Each of a drone's six motor controllers sits on a flat metal deck under a metal cover. Keep spray and wash water out of the joint, and out of the place where the motor's leads leave. 120,000 a year.

Datum: the middle of the cover's outline on the deck, x toward the motor. The outline is 130 x 46 mm with 5 mm corners and a 1.8 mm wall. Four screws outside it hold the cover's foot 1.6 mm above the deck. In the end wall at x +65 is a notch, 15.2 mm wide at the deck, 12.1 mm high and narrowing upward by 6 degrees a side.

Three motor leads in one sleeve, filled with adhesive and about 8 mm round, pass through it along x, 6.5 mm above the deck. The deck gets warm and shakes with the rotor.

Two leaks, one part: a flat gasket with a separate grommet would leave a joint just where both meet, so I mould them as one piece. EPDM keeps its spring in heat and weather.

The gasket follows the cover's rim, 131 x 47 mm outside and 2.9 mm wide, so the 1.8 mm wall lands on it with some room for error. It is 2 mm thick; the 1.6 mm gap squeezes it by a fifth, and the screws stop there.

At the motor's end a block, 16 mm wide, 12.5 mm high and 13 mm long, fills the notch. It is 0.4 mm oversize at each flank and on top. Its flanks lean 6 degrees like the notch's, so the cover wedges it tight as it comes down.

The leads pass through a 7.8 mm bore that grips the sleeve. A side pin in the mould forms it.

The model, in CadQuery:

```python
"""Controller seal. The cover's gasket, in one with the boot that grips the sleeved phase leads.

x = 0 is the motor's axis, and z is up: the brief's datum lies at x -143, y 0, z 22.5.
"""

import cadquery as cq

DRAFT = 1.0  # mouldings
DECK_TOP = 22.5
ESC_FROM = -208
ESC_TO = -78
ESC_HALF = 23
GASKET = 2
BOOT_X, BOOT_Z, BOOT_BORE, BOOT_HALF, BOOT_TOP = (ESC_TO - 3, ESC_TO + 10), 29, 7.8, 8, 35  # round the phase leads


def rim(by, draft):
    """The controller's rim moved inward, as thick as the gasket and narrowing by the draft toward the top."""
    outline = (
        cq.Sketch()
        .rect(ESC_TO - ESC_FROM - 2 * by, 2 * (ESC_HALF - by))
        .vertices()
        .fillet(5 - by)
    )
    return (
        cq.Workplane("XY", origin=((ESC_FROM + ESC_TO) / 2, 0, DECK_TOP))
        .placeSketch(outline)
        .extrude(GASKET, taper=draft)
    )


boot = (
    cq.Workplane("XY", origin=(sum(BOOT_X) / 2, 0, DECK_TOP))
    .rect(BOOT_X[1] - BOOT_X[0], 2 * BOOT_HALF)
    .extrude(BOOT_TOP - DECK_TOP, taper=6)
)

boot_pin = (
    cq.Workplane("YZ", origin=(BOOT_X[0], 0, BOOT_Z))
    .circle(BOOT_BORE / 2)
    .extrude(BOOT_X[1] - BOOT_X[0])
)

result = rim(-0.5, DRAFT).cut(rim(2.4, -DRAFT)).union(boot).cut(boot_pin)
```
